We need 80 supports a year, four in each robot, to hold a plate of electronics above the battery.

The plate and what it carries weigh about 2.5 kg. Its underside must lie 120 mm above the hull floor's upper face. The supports stand at the corners of a rectangle of 284 x 292 mm. Floor (2 mm) and plate (4 mm) both have a 5.5 mm hole on each support's axis. The floor is reached from below, where a 1 mm sealing washer goes under the screw's head; the plate is reached from above. The plate comes off for battery changes, so the upper joint must open from above.

Reckon with shocks of 3 g sideways. The hull's inside is dry.

A sideways shock of 3 g puts 2.5 x 3 x 9.81 / 4 = 18 N on each support. Over 120 mm that is 2.2 N m. A 12 mm round bar with a 5 mm hole has a section modulus of 164 mm³, so the stress is about 13 MPa. Aluminium 6061-T6 has ample strength for that.

Bright bar already has the right outside, so the lathe only faces it to 120 mm, chamfers both rims by 0.5 mm and taps the ends. The length is the one size that matters: four equal ones keep the plate flat.

Both ends have the same M5 thread, 12 mm deep, so the piece cannot be fitted upside down. The depth leaves room for screws of ordinary lengths from either side.

CAD program (build123d, mm):

```python
"""Pillar."""

from build123d import *

LEAD_IN = 0.5
PILLAR_D = 12
PILLAR_L = 120


def chamfered(points):
    """The points of an outline; a third number cuts that corner by so much."""
    out = []
    for k, (a, b, *cut) in enumerate(points):
        for other in (points[k - 1], points[(k + 1) % len(points)]) if cut else ():
            way = (Vector(*other[:2]) - Vector(a, b)).normalized() * cut[0]
            out.append((a + way.X, b + way.Y))
        out += [] if cut else [(a, b)]
    return out


def outline(points, plane=Plane.XY):
    """A face inside the points; a third number rounds that corner."""
    if sum(p[0] * q[1] - q[0] * p[1] for p, q in zip(points, [*points[1:], points[0]])) < 0:
        points = points[::-1]
    with BuildSketch(plane) as sketch:
        Polygon(*[p[:2] for p in points], align=None)
        for a, b, radius in (p for p in points if len(p) > 2):
            fillet(sketch.vertices().sort_by_distance((a, b))[0], radius)
    return sketch.sketch


def turned(points):
    """The half section (radius, height) of a round piece."""
    return outline(chamfered(points), Plane.XZ)


PILLAR_OUTSIDE, PILLAR_THREAD = [(PILLAR_D / 2, 0, LEAD_IN), (PILLAR_D / 2, PILLAR_L, LEAD_IN)], 12

with BuildPart() as pillar:
    revolve(turned([(0, 0), *PILLAR_OUTSIDE, (0, PILLAR_L)]), Axis.Z)
    with Locations(Pos(0, 0, PILLAR_L), Rot(180, 0, 0)):
        Hole(5 / 2, PILLAR_THREAD)

result = pillar.part
```
